This front half of a toy robot's right forearm closes on a rear half and holds both elbow and wrist. With the wrist face as datum (x outward, y up), the elbow axis is at (0, 15): a knuckle 7.2 mm across and 3.6 mm wide, with 3.8 mm stubs reaching 3.9 mm from the parting, which a rubber ring behind presses toward this half, and a 5.6 mm thick arm that swings by 90 degrees from upright to the inner side. The hand hangs from a 3.5 mm peg with a 5.8 mm head and a 1 mm rubber ring that bears 2.6 mm above the wrist face; the rear half brings a 1.7 mm screw at (−2.2, 9.6) and 1.5 mm pins at (6.2, 5) and (−5.4, 4.6), the elbow must take 30 mN·m, and 100,000 a year are needed.

Both joints are simply trapped when the halves close. ABS with a 1.2 mm wall is stiff enough: the arm lands on the slot's ends at least 3 mm from the elbow axis, so 30 mN·m is at most about 10 N there.

The elbow stub runs in a 4 mm bore. Its tube starts 1.85 mm from the parting, 0.05 mm off the knuckle, so the knuckle bears here when the ring pushes it. The slot is 3 mm deep, which leaves the arm 0.2 mm, and its ends are the elbow's stops.

At the wrist, a collar with half of a 3.7 mm bore carries the peg. A ramp at the parting and a chamfer on the bore lead the ring in as the shells close. The screw boss, with a 1.35 mm pilot, and the tubes for stub and pins are cored down to the wall, with thin sides, because solid ones would sink the white face.

CAD program (CadQuery, mm):

```python
"""Right forearm front."""

import math
import cadquery as cq

DRAFT, SLIGHT, LEAST = 1.5, 0.7, 0.5  # on most walls, on deep ones, and on bosses behind faces that show
FAR = 30  # past the outside of any half shell
RELIEF, BEVEL = 0.3, 0.35  # height of plates and depth of recesses, and the width of their sloping edges
GAP = 0.1  # round the wrist's peg, and half of it beside the elbow's knuckle
PLAY = 0.2  # running clearance between mouldings
LEAD_IN, LEAD_IN_L, RING_CHAMFER = 0.4, 1.2, 0.25  # ramps at the parting and a chamfer on the bore, over which a shell closes on rubber
FOREARM_L = 15  # elbow to wrist
SMALL_D = 1.7
SMALL_PILOT = 1.35
PIN_D = 1.5
SHOW_WALL = 0.9  # of ribs and cored bosses behind the white faces, which would else sink
ARM_RIB_D = 5.6
ELBOW_D = 7.2
ELBOW_W = 3.6
ELBOW_PIVOT = 3.8
FOREARM = ((0, -5.4, 5.4, 5.4, -0.1), (1.3, -7, 7.8, 6.5, -0.1), (3.4, -8.2, 9.4, 7.3, -0.1), (6.5, -8.7, 9.5, 7.6, -0.1), (10, -8.4, 8.9, 7.4, 0), (13.5, -7.4, 7.7, 6.7, 0.1), (16.2, -6.3, 5.8, 5.9, 0.3), (18.1, -5.3, 3.2, 5.1, 0.45), (20.1, -4.2, 0.4, 4.3, 0.6))
FOREARM_WALL = 1.2
FOREARM_BEVEL = ((-0.8, 21), (-9.1, 8))  # the slanted mouth on its inner side
ARMOUR = ((4, 16.6), (8, 17.4), (12, 17.4), (12, 0.6), (-10, 0.6), (-10, 1.8), (-4.8, 1.8), (-2.6, 2.8), (-1.7, 11.9))
ARM_PLATE = ((-0.3, 4.4), (4.4, 5), (4.1, 11.9), (1.8, 11.9), (-0.1, 10))
ARM_BARS, ARM_BAR = ((2.2, 6.3), (2.2, 8.2), (2.3, 10.1)), (2.7, 1.1)
INNER_PLATE = ((-10, 3.6), (-6.6, 3.6), (-5.4, 4.3), (-4.9, 5.6), (-5.2, 7), (-6.4, 7.8), (-10, 7.8))
FOREARM_SCREW_AT = (-2.2, 9.6)
FOREARM_PINS = ((6.2, 5), (-5.4, 4.6))
WRIST_D = 3.5
WRIST_L = 2.6
WRIST_HEAD = 5.8


def tan(degrees):
    return math.tan(math.radians(degrees))


def bar(x, y, length, width):
    """The corners of a bar along x, centred on (x, y)."""
    dx, dy = length / 2, width / 2
    return [(x - dx, y - dy), (x + dx, y - dy), (x + dx, y + dy), (x - dx, y + dy)]


def relief(ground, level, step, *outlines):
    """Plates that rise by step from the body ground to the body level, or with a negative step the tools for recesses.

    Their edges are bevelled, and run smoothly through any point at which the outline turns by less than 30 degrees.
    """
    tools = []
    for points in outlines:
        corners = [cq.Vector(*p) for p in points]
        sides = list(zip(corners, corners[1:] + corners[:1]))
        sense = math.copysign(1, sum(a.cross(b).z for a, b in sides))
        path = [p for a, b in sides for p in (a, (a + b) * 0.5)]
        rings, sharp = ([], [], [], []), []
        for k, (a, b, c) in enumerate(zip(path[-1:] + path, path, path[1:] + path[:1])):
            n, m = (cq.Vector(way.y, -way.x) * (sense / way.Length) for way in (b - a, c - b))
            out = (n + m) * (math.copysign(BEVEL, step) / (1 + n.dot(m)))
            spot, normal = b, cq.Vector(0, 0, 1)
            hits = ground.facesIntersectedByLine((b.x, b.y, FAR), (0, 0, -1), 1e-6)
            if hits:
                inside = cq.Edge.makeLine(cq.Vector(b.x, b.y, FAR), cq.Vector(b.x, b.y, -1)).intersect(ground)
                spot = cq.Vector(b.x, b.y, max((v.Z for v in inside.Vertices()), default=0))
                normal = hits[0].normalAt(spot)
            rise = max((abs(step) + out.dot(normal)) / max(normal.z, 0.35), 0.2)
            z = spot.z + step / 2 / max(normal.z, 0.35)
            for ring, shift, height in zip(rings, (out, out, out * -1, out * -1), (-3, z - rise, z + rise, FAR)):
                ring.append(b + shift + cq.Vector(0, 0, height))
            if math.degrees(n.getAngle(m)) > 30:
                sharp.append(k)
        sharp = sharp or [0, len(path) // 2]
        runs = list(zip(sharp, sharp[1:] + [sharp[0] + len(path)]))
        steps = [0.0]
        for a, b in zip(path * 2, (path * 2)[1:]):
            steps.append(steps[-1] + (b - a).Length)
        wires = [
            cq.Wire.assembleEdges([cq.Edge.makeSpline((ring * 2)[i:j + 1], parameters=steps[i:j + 1]) for i, j in runs])
            for ring in rings
        ]
        tool = cq.Solid.makeLoft(wires, True)
        tools += (tool.intersect(level) if step > 0 else tool.cut(level)).Solids()
    return cq.Workplane().newObject(tools)


def tube(at, d, bore, z0, draft=LEAST):
    """A boss that is cored down to the wall it stands on: d and bore across at z0, each with its draft."""
    more = (FAR - z0) * tan(draft)
    return (
        cq.Workplane("XZ", origin=(*at, 0))
        .polyline([(bore / 2, z0), (d / 2, z0), (d / 2 + more, FAR), (bore / 2 - more, FAR)])
        .close()
        .revolve(360, (0, 0), (0, 1))
    )


def rib(at, length, width, draft):
    """A rib or block centred on at, length along x and width along y at the parting, with draft on all four sides."""
    more = FAR * tan(draft)
    return cq.Workplane("XZ", origin=(*at, 0)).wedge(
        length, FAR, width, -more, -more, length + more, width + more, centered=(True, False, True)
    )


def blob(rows, grow=0.0):
    """Half of a rounded body, lofted through rows (y, x0, x1, height, fullness).

    Fullness 0 is nearly an ellipse, 1 a rounded box. grow moves the surface out; all of it leaves the parting with draft.
    """
    middle, half = (rows[0][0] + rows[-1][0]) / 2, (rows[-1][0] - rows[0][0]) / 2
    sections = []
    for k, row in enumerate(rows):
        before, after, full = rows[max(k - 1, 0)], rows[min(k + 1, len(rows) - 1)], row[4]
        along = (row[0] - middle) / half
        slopes = [(after[i] - before[i]) / (after[0] - before[0]) for i in (1, 2, 3)]
        x0, x1, high = (v + grow * (way * math.hypot(1, s) + s * along) for v, s, way in zip(row[1:4], slopes, (-1, 1, 1)))
        rise, inset = high * (0.8 + full * 4 / 15), (x1 - x0) * 0.3 * (1 - full)
        crown, lean = 1.6 * high - rise / 2, tan(DRAFT)
        side = [(0, 0), (lean * rise, rise), (lean * crown + inset, crown)]
        poles = [(x0 + x, z) for x, z in side] + [(x1 - x, z) for x, z in side[::-1]]
        points = [cq.Vector(x, row[0] + along * (grow - lean * z), z) for x, z in poles]
        sections.append(cq.Wire.assembleEdges([cq.Edge.makeBezier(points), cq.Edge.makeLine(points[-1], points[0])]))
    return cq.Solid.makeLoft(sections)


def past_bevel(inset=0.0):
    """All that lies beyond the slanted mouth, or beyond a plane set in from it."""
    (x0, y0), (x1, y1) = FOREARM_BEVEL
    out = cq.Vector(y1 - y0, x0 - x1).normalized()
    plane = cq.Plane(origin=(x0, y0, 0), normal=out + cq.Vector(0, 0, tan(DRAFT)))
    return cq.Workplane(plane).workplane(offset=-inset).rect(4 * FAR, 4 * FAR).extrude(2 * FAR)


def forearm_skin():
    ground, armour, plate = (blob(FOREARM, grow) for grow in (0, RELIEF, 2 * RELIEF))
    bars = [bar(x, y, *ARM_BAR) for x, y in ARM_BARS]
    return (
        cq.Workplane(obj=ground)
        .union(relief(ground, armour, RELIEF, ARMOUR, INNER_PLATE))
        .union(relief(armour, plate, RELIEF, ARM_PLATE))
        .cut(relief(plate, armour, -RELIEF, *bars))
        .cut(past_bevel())
    )


def forearm_hollow():
    elbow, end, cheek = (0, FOREARM_L), ARM_RIB_D / 2, ELBOW_W / 2 + GAP / 2
    hollow = cq.Workplane(obj=blob(FOREARM, -FOREARM_WALL)).cut(past_bevel(FOREARM_WALL))

    # the slot in which the upper arm swings; its ribs stop on the two ends
    slot = (
        cq.Workplane("XY")
        .moveTo(-12, FOREARM_L - end)
        .lineTo(0, FOREARM_L - end)
        .tangentArcPoint((end, FOREARM_L), relative=False)
        .lineTo(end, FOREARM_L + 10)
        .lineTo(-12, FOREARM_L + 10)
        .close()
        .extrude(end + PLAY)
    )
    hollow = hollow.union(slot)

    hollow = hollow.cut(rib((0, (WRIST_L - 1) / 2), WRIST_HEAD + 1, WRIST_L + 1, SLIGHT))  # collar of the wrist
    bore = WRIST_D / 2 + GAP
    wrist = (
        cq.Workplane("YZ")
        .polyline([
            (-1, 0),
            (-1, -bore),
            (WRIST_L - RING_CHAMFER, -bore),
            (WRIST_L + RING_CHAMFER, -bore - 2 * RING_CHAMFER),
            (WRIST_L + RING_CHAMFER, 0),
        ])
        .close()
        .revolve(360, (0, 0), (1, 0))
    )
    ramp = (
        cq.Workplane("YZ")
        .polyline([(WRIST_L - LEAD_IN, 0), (WRIST_L + LEAD_IN / 2, 0), (WRIST_L + LEAD_IN / 2, 1.5 * LEAD_IN_L)])
        .close()
        .extrude(WRIST_HEAD / 2, both=True)
    )
    hollow = hollow.union(wrist).union(ramp)

    r = ELBOW_D / 2 + PLAY
    knuckle = (
        cq.Workplane("XZ", origin=(*elbow, 0))
        .polyline([(0, 0), (r, 0), (r - cheek * tan(DRAFT), cheek), (0, cheek)])
        .close()
        .revolve(360, (0, 0), (0, 1))
    )
    hollow = hollow.union(knuckle)
    hollow = hollow.cut(tube(elbow, ELBOW_PIVOT + PLAY + 2 * SHOW_WALL, ELBOW_PIVOT + PLAY, cheek))
    hollow = hollow.cut(tube(FOREARM_SCREW_AT, 2 * SMALL_D, SMALL_PILOT, 0))

    for x, y in FOREARM_PINS:  # tubes in the front half take the pins of the rear half
        way = math.copysign(1, x)
        start, stop = x + way * (PIN_D + SHOW_WALL) / 2, way * 12
        hollow = hollow.cut(rib(((start + stop) / 2, y), abs(stop - start), SHOW_WALL, LEAST))
        hollow = hollow.cut(tube((x, y), PIN_D + PLAY + 2 * SHOW_WALL, PIN_D + PLAY, 0))
    return hollow


half = forearm_skin().cut(forearm_hollow())

result = half.mirror("XY")
```
